- Hinge bearing for the tail of a small swimmer. It must also take end thrust and limit the swing to 45 degrees each way.
- Datum: the middle of the hinge axis, Y along it, X rearward, Z up.
- Two fixed wire pivots, 0.8 mm thick, point at each other along Y, their ends 2.3 mm apart. At Y ±4.2 each wire turns forward and outward at 45 degrees.
- The tail's wooden block, 8.5 mm wide, holds the sleeve from below in a groove of 1.25 mm radius. A magnet in the block, centred at X −0.5, has its flat face, 3.7 mm across inside its chamfer, 1.0 mm below the axis.
- Torque: 0.24 N mm at most, three full strokes a second. Knocks reach 1 N.
- Runs in fresh water without grease.
- Ten a year.

Three jobs fit into one turned piece, 2.45 mm across and 10.2 mm long. Polycarbonate is tough enough for the knocks at its stops and runs on wire with only water between.

Each pivot has its own blind 1.0 mm bore. The 2.0 mm web between them takes the thrust on the pivots' ends, with 0.15 mm of float each way.

For the stops, each end has a vee, 1.4 mm deep, that opens toward the slanting wire. Its sides are slots 1.0 mm wide, set 33 degrees up and down. The 0.8 mm wire has room in them, so it first meets the flank at about 39 degrees. The tail doesn't stop there: the push on the flank shifts the sleeve by the 0.1 mm of play round its pivots, and with the contact only 0.9 mm from the axis the tail turns on to a firm stop at about 45 degrees. Slots set at 39 degrees would put the first touch at 45, but the firm stop at about 51, 6 too far.

The vees only work if the sleeve is glued at the right angle. A flat 1.0 mm below the axis sits on the magnet's face and sets it, and its raised ends centre it on the magnet. Vees and flat are milled in one hold while the sleeve is still on its bar, so they agree.

CAD program (OpenSCAD, mm):

```openscad
// Tail sleeve. The tail's bearing, thrust bearing and stops in one.

$fn = 96;
eps = 0.01;

small_lead_in = 0.15;
yoke_gap = 2.3;  // between its pivots' ends
sleeve_d = 2.45;
sleeve_bore = 1;  // the play takes up the error of the bent yoke
end_float = 0.15;  // each way, between flat faces
magnet_d = 4;
tail_sleeve_l = 10.2;
web_t = yoke_gap - 2 * end_float;  // between the sleeve's two bores; the pivots' ends bear on it
notch_depth = 1.4;  // a vee in each end of the sleeve, whose flanks stop on the yoke's slanted wire
notch_angle = 33;  // each way; the wire's room in the slots and the play in the bores bring the firm stop to 45
sleeve_flat = 1;  // from its axis; sits on the magnet, which centres and clocks the sleeve
sleeve_flat_r = 0.5;  // its ends rise beside the magnet's face
sleeve_flat_l = magnet_d - 2 * small_lead_in + 2 * sleeve_flat_r;

// One end's bore, lead-in and notch, along +z
module end_cut() {
    translate([0, 0, web_t / 2])
        cylinder(d = sleeve_bore, h = (tail_sleeve_l - web_t) / 2 + eps);
    translate([0, 0, tail_sleeve_l / 2 - small_lead_in])
        cylinder(r1 = sleeve_bore / 2,
                 r2 = sleeve_bore / 2 + small_lead_in + eps,
                 h = small_lead_in + eps);
    translate([0, 0, tail_sleeve_l / 2 - notch_depth])
        linear_extrude(notch_depth + eps)
            for (a = [-notch_angle, 0, notch_angle])
                rotate(180 + a)
                    translate([0, -sleeve_bore / 2])
                        square([sleeve_d, sleeve_bore]);
}

module flat_cut() {
    rotate([90, 0, 90])
        linear_extrude(2 * sleeve_d, center = true)
            offset(r = sleeve_flat_r)
                offset(delta = -sleeve_flat_r)
                    translate([-sleeve_flat_l / 2, -sleeve_flat - sleeve_d])
                        square([sleeve_flat_l, sleeve_d]);
}

difference() {
    rotate([90, 0, 0])
        cylinder(d = sleeve_d, h = tail_sleeve_l, center = true);
    for (side = [0, 1])
        mirror([0, side, 0])
            rotate([90, 0, 0])
                end_cut();
    flat_cut();
}
```
